Two jobs, one part: a spacer in a toy forklift's fork carriage, and the foot of its pallet. Both are built by hand from a grooved-block kit.

- It fills half a grid square: 7.5 mm wide, 15 mm long and 15 mm high.
- Both broad sides take the kit's studs and short tongues, up to 3 mm high.
- Top and bottom take strips up to 3.7 mm high; under the pallet such a strip is the runner.
- All these have a round centred 2.1 mm from the joint face, and a 2.8 mm neck. The round is 4.08 mm on the studs. On the strips and tongues it is 3.9 mm, with a 4.08 mm pad, 2 mm long, that grips at mid-length. All slide in along the 15 mm length.
- Worst load, in the carriage: 340 N mm that tips the block end over end, when the lift stalls on one fork tip. A 15 mm tongue underneath shares it with the side studs.
- 60,000 a year.

Four grooves in a block 7.5 mm wide nearly meet, so their depths follow what each must take. Top and bottom are 4.1 mm deep for the strips. The broad sides get flat-bottomed grooves of 3.2 mm, enough for a 3 mm stud, and 1.1 mm of web remains between them. At full depth the two would break through into each other.

Beside the top and bottom grooves the walls are 1.75 mm thick. If the tongue underneath took the whole 340 N mm over a lever of about 10 mm, its lips would see 34 N, which is small for PA6.

All four grooves run the same way, so the moulded block is drawn along them without slides. Bores are 4 mm and mouths 3 mm, as the kit's studs need, and the outer edges have 0.3 mm chamfers. The block is the same either way up and either way round, but not after a quarter turn on its broad side. The kit's studs are square, so a pupil can fit it that way, with its grooves upright. The mistake shows when the strip or tongue underneath finds no groove.

The part in FreeCAD (millimetres):

```python
"""Narrow block."""

from math import sqrt
import FreeCAD as App
import Part
from FreeCAD import Vector

GRID, HALF = 15, 7.5
BORE, MOUTH, SINK = 4, 3, 2.1  # a groove: its round bore, its mouth, and the bore's centre under the face
DEEP, SHALLOW = 4.1, 3.2  # a full groove, and a flat-bottomed one for studs and tongues up to 3 high
EDGE = 0.3
NARROW = 7.5
Y = Vector(0, 1, 0)


def keyhole(depth):
    """The section of grooves, toward -z from the face z = 0, at y = -HALF."""
    radius, neck = BORE / 2, MOUTH / 2

    def at(x, z):
        return Vector(x, -HALF, z)

    shoulder = sqrt(radius**2 - neck**2) - SINK
    left, right = at(-neck, shoulder), at(neck, shoulder)
    edges = [Part.makePolygon([left, at(-neck, 0), at(neck, 0), right])]
    if depth < DEEP:
        floor = sqrt(radius**2 - (depth - SINK)**2)
        edges += [
            Part.Arc(right, at(radius, -SINK), at(floor, -depth)).toShape(),
            Part.LineSegment(at(floor, -depth), at(-floor, -depth)).toShape(),
            Part.Arc(at(-floor, -depth), at(-radius, -SINK), left).toShape(),
        ]
    else:
        edges.append(Part.Arc(right, at(0, -SINK - radius), left).toShape())
    return Part.Face(Part.Wire(edges))


def groove(face, angle, depth=DEEP):
    """An undercut groove that takes studs, tongues and 4 mm axles."""
    shape = keyhole(depth).extrude(Y * GRID)
    return shape.translated(Vector(0, 0, face)).rotated(Vector(0, 0, 0), Y, angle)


part = Part.makeBox(NARROW, GRID, GRID, Vector(-NARROW / 2, -HALF, -HALF))
part = part.makeChamfer(EDGE, part.Edges)
for angle in (0, 180):
    part = part.cut(groove(HALF, angle))
for angle in (90, -90):
    part = part.cut(groove(NARROW / 2, angle, depth=SHALLOW))

result = part
Part.show(result)
```
